This part lies between an above-elbow wearer's limb and the outer frame of a 2.3 kg prosthetic arm. Suction inside it holds the arm on. Distances run up the arm from the elbow ring's face.

- Limb: 83 × 80 mm from 266 mm up, 51 × 39 mm at 168 mm, end at 157 mm.
- Rim: from 266 mm (medial) to 295 mm (lateral). A soft bought cuff with a 2.1 mm groove covers it.
- Frame inside: an oval of 88 × 85 mm throughout.
- Two M4 screws come through the frame's medial side at 178 mm, 19 mm apart.
- Suction valve M16 with a 22 mm nut, at 191 mm, on a lateral frame pad 41 mm from the axis.
- Two skin electrodes, 27 × 18 × 9.5 mm, front and back at 215 mm.
- Load: 250 N pull, or 230 N across the arm, acting 340 mm below the elbow ring's face. The 230 N acts in the elbow's plane, which turns 80° each way from fore and aft.
- Sweat and skin contact; airtight.
- 120 a year, each to its own limb.

Every limb differs, so the socket is printed from nylon powder (PA12) straight from the limb's shape. The print is porous; a skin-safe paint seals it for the suction.

From the rim down to 188 mm the wall is 2 mm, which also fits the cuff's groove. Near the rim it follows the frame with a 0.3 mm gap. Lower down the limb tapers away from the frame, so four ribs, 3 mm thick and 20 mm long, reach out to it. Ribs and rim, 94 mm apart, take the tilt: 230 N acts 610 mm from the rim, which puts 1,500 N on the ribs. Fore and aft, two ribs at 45° take 1,060 N each. With the elbow turned 45°, one rib takes it all, or 25 MPa on its edge.

A wall of 2 mm is too weak under that rib. Taken as a ring of 26 mm radius, it bends with 0.2 × 1,500 N × 26 mm = 7.8 N m. On the 31 mm of wall from 188 mm to the end, that is some 380 MPa, and printed PA12 breaks at about 45. The domed end helps, but not eightfold. So this stretch is 8 mm thick. It grows outward, which makes the ring's radius 29 mm and the moment 8.7 N m, or 26 MPa. It still clears the frame, and the valve's pad by 0.5 mm. Two flats, front and back, leave room for the electrodes' leads. The extra wall weighs some 40 g.

Two 10 mm bosses hold threaded inserts for the screws, which carry the pull, so the valve only has to seal. A 28 mm cup reaches out to the valve's pad and keeps the nut clear of the limb. Each electrode sits in a window with a 1.6 mm collar and 0.2 mm of glue gap all round.

The model, in build123d:

```python
"""Inner socket. Four ribs seat its end in the frame, and two screws hold it.

x runs down the arm from the elbow ring's face, so distances up the arm are negative here. y is medial; z is to the front, which is called the top below.
"""

import functools
import math
from build123d import *

BOND_PLAY = 0.4                             # on a diameter that is bonded into a printed piece


def polar(r, angle, centre=(0, 0)):
    return centre[0] + r * math.cos(math.radians(angle)), centre[1] + r * math.sin(math.radians(angle))


def corners(profile):
    """A turned profile of (diameter, z) or (diameter, z, chamfer), as points (radius, z)."""
    points, out = [Vector(p[0] / 2, p[1]) for p in profile], []
    for k, p in enumerate(profile):
        steps = [(points[j % len(points)] - points[k]).normalized() * p[2] for j in (k - 1, k + 1)] if len(p) > 2 else [Vector()]
        out += [((points[k] + step).X, (points[k] + step).Y) for step in steps]
    return out


def half_section(profile):
    """The sketch that is revolved about z."""
    return Plane.XZ * Face(Wire.make_polygon(corners(profile)))


def hole_tool(holes):
    """What one of the holes takes away, entering at the origin along +z."""
    d, depth, mouth, above = holes.d, holes.depth, holes.mouth, -0.5
    if holes.seat:
        profile = [(holes.seat[0], above), (holes.seat[0], holes.seat[1]), (d, holes.seat[1])]
    else:
        profile = [(mouth, above), (mouth, 0), (d, (mouth - d) / 2)] if mouth else [(d, above)]
    if holes.through or holes.kind in ("flat", "bore"):
        profile += [(d, depth + 0.5 * holes.through), (0, depth + 0.5 * holes.through)]
    elif holes.kind == "drill":
        profile += [(d, depth), (0, depth + 0.18 * d)]
    else:
        core = d - (holes.lead if holes.kind == "tap" else 0.2)
        profile += [(d, depth), (core, depth), (core, holes.drilled), (0, holes.drilled + 0.18 * core)]
    return Solid.revolve(half_section([(0, above), *profile]), 360, Axis.Z)


def cut_holes(*groups):
    """Drills the part that is being built."""
    for holes in groups:
        tool = hole_tool(holes)
        add([tool.moved(Plane(point, z_dir=holes.way).location) for point in holes.points], mode=Mode.SUBTRACT)


def rod(d, start, end, at=(0, 0), plane=Plane.XY):
    return Solid.make_cylinder(d / 2, end - start, Plane(plane.from_local_coords((*at, start)), x_dir=plane.x_dir, z_dir=plane.z_dir))


def block(x0, x1, y0, y1, z0, z1):
    return Solid.make_box(x1 - x0, y1 - y0, z1 - z0, Plane((x0, y0, z0)))


def rounded(points):
    """A sketch from corners (x, y) or (x, y, radius)."""
    with BuildSketch() as sketch:
        with BuildLine():
            Polyline(*(p[:2] for p in points), close=True)
        make_face()
        for x, y, r in (p for p in points if len(p) > 2):
            fillet(sketch.vertices().sort_by_distance((x, y))[0], r)
    return sketch.sketch


def prism(sketch, start, end, plane=Plane.XY):
    """A sketch laid on a plane and drawn from start to end along its normal."""
    return Solid.extrude(plane.offset(start) * sketch.face(), plane.z_dir * (end - start))


def turned(profile, *holes):
    with BuildPart() as part:
        revolve(half_section(profile), Axis.Z)
        cut_holes(*holes)
    return part.part


UPPER_ROWS = ((-312, 50, -37, 61, 2, 8), (-250, 50, -38, 61, 2, 8), (-205, 50, -43, 61, 2, 8), (-150, 50, -52, 61, 2, 8),
              (-100, 48, -51, 57, 2, 7), (-55, 43, -44, 48, 2, 4), (-7, 36, -36, 36, 2, 0))
SOCKET_ROWS = ((-312, 47, -33, 58, 2, 8), (-150, 47, -33, 58, 2, 8), (-100, 45, -33, 54, 2, 7), (-55, 40, -33, 45, 2, 4), (-7, 33, -33, 33, 2, 0))
LINER_ROWS = ((-312, 44, -30, 55, 2, 8), (-266, 44, -30, 55, 2, 8), (-230, 40, -21, 45, 2, 10), (-192, 36, -16, 40, 2, 12), (-168, 28, -10, 34, 2, 12))
SOCKET_WALL = 3
LINER_WALL = 2
LINER_GAP = 0.3
BRIM = (-280, -290, -294, -295.5, -292.5, -288, -284, -281, -278.5, -276, -271.5, -268, -266.5, -266, -266, -266.5, -268, -272)


def row_at(rows, x):
    """The section at x, on a curve through the rows that never overshoots them."""
    k = max(i for i in range(len(rows) - 1) if i == 0 or rows[i][0] <= x)
    rates = [[(v - u) / (b[0] - a[0]) for u, v in zip(a, b)] for a, b in zip(rows, rows[1:])]
    slopes = [rates[0], *([2 * p * q / (p + q) if p * q > 0 else 0 for p, q in zip(a, b)] for a, b in zip(rates, rates[1:])), rates[-1]]
    h = rows[k + 1][0] - rows[k][0]
    t = (x - rows[k][0]) / h
    return [(1 + 2 * t) * (1 - t) ** 2 * a + t * (1 - t) ** 2 * h * p + t * t * (3 - 2 * t) * b + t * t * (t - 1) * h * q
            for a, b, p, q in zip(rows[k], rows[k + 1], slopes[k], slopes[k + 1])]


def skin_point(rows, x, angle, inset=0.0):
    """The point of the skin at x, angle degrees from the top toward the lateral side."""
    _, half, low, high, n, mid = row_at(rows, x)
    up, out = math.cos(math.radians(angle)), math.sin(math.radians(angle))
    tall = (high - mid if up > 0 else mid - low) - inset
    r = (abs(out) ** n + abs(up) ** n) ** (-1 / n)
    return Vector(x, -(half - inset) * r * out, mid + tall * r * up)


def skin_plane(rows, x, angle, inset=0.0):
    """The plane that touches the skin there, its normal outward and its x along the limb."""
    along = skin_point(rows, x + 0.5, angle, inset) - skin_point(rows, x - 0.5, angle, inset)
    around = skin_point(rows, x, angle + 0.5, inset) - skin_point(rows, x, angle - 0.5, inset)
    normal = around.cross(along)
    return Plane(skin_point(rows, x, angle, inset), x_dir=along, z_dir=normal)


def skin_section(rows, x, inset):
    points = [skin_point(rows, x, angle, inset) for angle in range(0, 360, 20)]
    return Face(Wire([Edge.make_spline(points, periodic=True, parameters=list(range(len(points) + 1)))]))


@functools.cache
def skin(rows, inset=0.0, past=0.0, sections=12):
    """The smooth solid through the rows, inset all round, and running past both ends."""
    first, last = rows[0][0] - past, rows[-1][0] + past
    with BuildPart() as solid:
        loft([skin_section(rows, first + (last - first) * k / (sections - 1), inset) for k in range(sections)])
    return solid.part


VALVE_X, VALVE_ANGLE, VALVE_D, VALVE_THREAD = -191, 80, 26, 16
VALVE = Plane(skin_point(UPPER_ROWS, VALVE_X, VALVE_ANGLE), x_dir=(1, 0, 0), z_dir=(0, *polar(1, 90 + VALVE_ANGLE)))
VALVE_PAD = -8.2
VALVE_BOSS = -10.2
LINER_SEAT = (-188, 8, -19.5, 43.5)         # the wall under the ribs: where it begins, its thickness, and the heights of two flats that clear the electrodes' leads
LINER_RIBS = (-186, -166, 3)                                                            # from, to, thickness
ELECTRODE = (27, 18, 9.5)
ELECTRODES = [skin_plane(LINER_ROWS, -215, angle, LINER_WALL + 0.5) for angle in (0, 180)]      # over biceps and triceps
LINER_SCREWS = [skin_plane(SOCKET_ROWS, -178, angle) for angle in (263, 286)]       # they carry the arm on the inner socket, so that the valve bears no load
LINER_BOSS, LINER_INSERT = -SOCKET_WALL - 0.5, 6


def along_brim(*runs):
    """The ring that a section makes on its way round the brim. The section is given as smooth runs of points."""
    def loop(past, inset):
        points = [skin_point(LINER_ROWS, x + past, 360 * k / len(BRIM), inset) for k, x in enumerate(BRIM)]
        return Wire([Edge.make_spline(points, periodic=True, parameters=list(range(len(points) + 1)))])

    return Solid(Shell([face for run in runs for face in Shell.make_loft([loop(*p) for p in run]).faces()])).fix()


def brim_tool(past):
    """What lies beyond the brim."""
    section = ((-55, -6), (past, -6), (past, 6), (-55, 6))
    return along_brim(*zip(section, section[1:] + section[:1]))


def liner_body(inset, past):
    """The limb's shape, closed by a dome."""
    end, half, low, high, n, mid = LINER_ROWS[-1]
    first = LINER_ROWS[0][0] - past
    tip = ((end + 7, 22, -5, 29, n, mid), (end + 11.5, 14, 1, 23, n, mid), (end + 13, 7, 6.5, 17.5, n, mid))
    with BuildPart() as body:
        loft([skin_section(LINER_ROWS, first + (end - first) * k / 11, inset) for k in range(12)] +
             [skin_section((row, (row[0] + 1, *row[1:])), row[0], inset * (3 - k) / 4).moved(Pos(-inset * (k + 2) / 4, 0)) for k, row in enumerate(tip)])
    return body.part


def electrode_room(grow, start, end):
    long, wide = ELECTRODE[0] / 2 + grow, ELECTRODE[1] / 2 + grow
    return prism(rounded([(x * long, y * wide, 3 + grow) for x, y in ((-1, -1), (1, -1), (1, 1), (-1, 1))]), start, end)


brim, (first, last, thick), (start, wall, back, front) = brim_tool(0.05), LINER_RIBS, LINER_SEAT
boss = turned([(0, -24), (10, -24), (10, LINER_BOSS, 0.6), (0, LINER_BOSS)])
with BuildPart() as liner:
    add(liner_body(LINER_GAP + LINER_WALL - wall, 0))                       # grown outward, to bear the ribs
    add(block(start, 0, -60, 60, back, front), mode=Mode.INTERSECT)
    add([Pos(0, 0, LINER_ROWS[-1][-1]) * Rot(angle, 0, 0) * block(first, last, -60, 60, -thick / 2, thick / 2) for angle in (-45, 45)])
    add(skin(SOCKET_ROWS, SOCKET_WALL + LINER_GAP), mode=Mode.INTERSECT)
    add(liner_body(LINER_GAP, 0))
    add([rod(VALVE_D + 2, -20, VALVE_PAD, plane=VALVE), *(electrode_room(1.8, -1, 5).moved(at.location) for at in ELECTRODES)])
    add([boss.moved(at.location) for at in LINER_SCREWS])
    add(liner_body(LINER_WALL + LINER_GAP, 1), mode=Mode.SUBTRACT)
    add([rod(5, LINER_BOSS - LINER_INSERT, 0, plane=at) for at in LINER_SCREWS], mode=Mode.SUBTRACT)
    add(brim, mode=Mode.SUBTRACT)
    add([rod(24, -24, VALVE_BOSS, plane=VALVE), rod(VALVE_THREAD + 0.4, -24, 0, plane=VALVE)], mode=Mode.SUBTRACT)
    add([electrode_room(BOND_PLAY / 2, -5, 8).moved(at.location) for at in ELECTRODES], mode=Mode.SUBTRACT)

result = liner.part
```
